- Two identical pieces form the four walls of a hood over a lift drive; this is one of them. A flat lid, 157.6 × 237.6 mm, closes the top.
- Datum: top of the carriage plate, at its centre.
- Inside: machinery and cables fill x = ±75, y = −40 to 141, up to 761 mm high.
- Outside: the plate ends at x = ±105, and a motor begins at y = 152.
- The plate can have M4 threads along both long sides of the hood.
- It keeps fingers and drips out and carries no working load, but people on a ladder will lean on it: it starts 2.18 m above the floor.
- It comes off upward for service and is in full view.
- Humid greenhouse air.
- 120 a year.

A tall, narrow hood is hard to fold from one sheet, because the last bend would close it round the press brake's tool. Each half is therefore an L: one 160 mm end wall and one 240 mm side wall. Two of the same piece, one turned half round, meet at opposite corners and are welded there, then ground and powder coated.

The sheet is 1.2 mm aluminium, light enough to lift off overhead, and its corners stiffen it. At 768 mm high it leaves about 6 mm between machinery and lid. The side walls clear the machinery by almost 4 mm. A push of 100 N in the middle of one bows it by 4 to 9 mm, depending on how firmly the corners hold its edges. It can then touch the fixed sensor brackets, but it springs back, and the lift's moving parts are 20 mm away.

Only the side wall has a foot. It turns out 20 mm to x = 100, inside the plate's edge, and has two holes for M4 screws 180 mm apart, which can be reached from above. The end wall has none, since the motor leaves just 2 mm behind the hood.

The model, in CadQuery:

```python
"""Cover half. One side with its foot and one end; two of them, turned half round, are welded at the corners.

Origin on top of the carriage plate, at the hood's centre, which lies at y = 30 from the plate's centre.
"""

import cadquery as cq

BOTH = (-1, 1)
CLEAR = {3: 3.4, 4: 4.5, 5: 5.5, 6: 6.6, 8: 9}


def square(x, y, centre=(0, 0)):
    """The four corners of a hole pattern, x by y."""
    return [(centre[0] + i * x / 2, centre[1] + j * y / 2) for i in BOTH for j in BOTH]


COVER_W = 160
COVER_D = 240
COVER_H = 768
COVER_T = 1.2
COVER_FOOT = 20
COVER_SCREWS = square(COVER_W + 22, 180)

x, y, t = COVER_W / 2, COVER_D / 2, COVER_T

# End and side, with a bend of radius t inside
walls = (
    cq.Workplane("XY", origin=(0, 0, 3 * t))
    .moveTo(-x, -y)
    .lineTo(x - 2 * t, -y)
    .tangentArcPoint((x, -y + 2 * t), relative=False)
    .lineTo(x, y - t)
    .lineTo(x - t, y - t)
    .lineTo(x - t, -y + 2 * t)
    .tangentArcPoint((x - 2 * t, -y + t), relative=False)
    .lineTo(-x, -y + t)
    .close()
    .extrude(COVER_H - 3 * t)
)

# Foot, bent outwards from the side
foot = (
    cq.Workplane("XZ", origin=(0, y - t, 0))
    .moveTo(x - t, 4 * t)
    .lineTo(x - t, 2 * t)
    .tangentArcPoint((x + t, 0), relative=False)
    .lineTo(x + COVER_FOOT, 0)
    .lineTo(x + COVER_FOOT, t)
    .lineTo(x + t, t)
    .tangentArcPoint((x, 2 * t), relative=False)
    .lineTo(x, 4 * t)
    .close()
    .extrude(COVER_D - 4 * t)
)

half = (
    walls.union(foot)
    .copyWorkplane(cq.Workplane("XY", origin=(0, 0, t)))
    .pushPoints([p for p in COVER_SCREWS if p[0] > 0])
    .hole(CLEAR[4], t)
)

result = half
```
